A small closed spotlight shines through a round window, 40 mm across, in a wall 1.5 mm thick, and the three LEDs behind it must not show as points. This part fills the window from inside, where the housing is 43.3 mm wide and its sides run into the wall with a 0.8 mm radius, and is pressed against the wall with about 50 N by a reflector whose mouth is 40 mm inside and 42.4 mm outside and which it must also centre. The head may reach 60 °C in a dry room; at 80,000 a year, nobody should need to check which way round it goes in.

Since either side may end up in front, both sides are alike. A flange 41.5 mm across and 1.2 mm thick has a step on each face, 39.6 mm across and 0.6 mm high. One step enters the window, the other the reflector's mouth, so the disc lines up both.

The steps have 0.2 mm of play all round. Even pushed fully to one side, the flange still covers the window's edge by 0.55 mm, and no light leaks past. In the 1.5 mm wall the front step ends 0.9 mm behind the outer face, which protects it from scratches.

The radius at the foot of each step is only 0.1 mm, so that the flange lies flat. A radius of 0.3 mm is larger than the 0.2 mm of play: the edges of the window and the reflector's mouth would stand on it, about 0.02 mm off the flange even when centred. The wall is also flat for only 41.7 mm across, so the rim of a 42 mm flange would touch the housing's radius. With 0.1 mm at the foot and 41.5 mm across the flange, the disc lies flat up to 0.1 mm off centre.

The 50 N spreads over a ring 0.75 mm wide, about 0.5 MPa. Light-diffusing polycarbonate takes that at 60 °C and scatters the light within its thickness, so no surface needs frosting afterwards. It is moulded with the gate on the flange's rim, hidden behind the wall.

CAD program (CadQuery, mm):

```python
"""Diffuser. Alike on both sides: one step enters the window, the other centres the reflector."""

import cadquery as cq

FOOT_R = 0.1  # less than the steps' play all round, so that the flange lies flat
WINDOW_D = 40
DIFFUSER_D, DIFFUSER_T, DIFFUSER_STEP, DIFFUSER_PLAY = 41.5, 1.2, 0.6, 0.4  # the wall is flat for 41.7 across

diffuser = (
    cq.Workplane("XY")
    .circle(DIFFUSER_D / 2)
    .extrude(DIFFUSER_T / 2, both=True)
    .union(
        cq.Workplane("XY")
        .circle((WINDOW_D - DIFFUSER_PLAY) / 2)
        .extrude(DIFFUSER_T / 2 + DIFFUSER_STEP, both=True)
    )
)

# the inner corners at the foot of each step
diffuser = (
    diffuser.edges("%CIRCLE")
    .edges(cq.selectors.RadiusNthSelector(0))
    .edges("not(<Z or >Z)")
    .fillet(FOOT_R)
)

result = diffuser
```
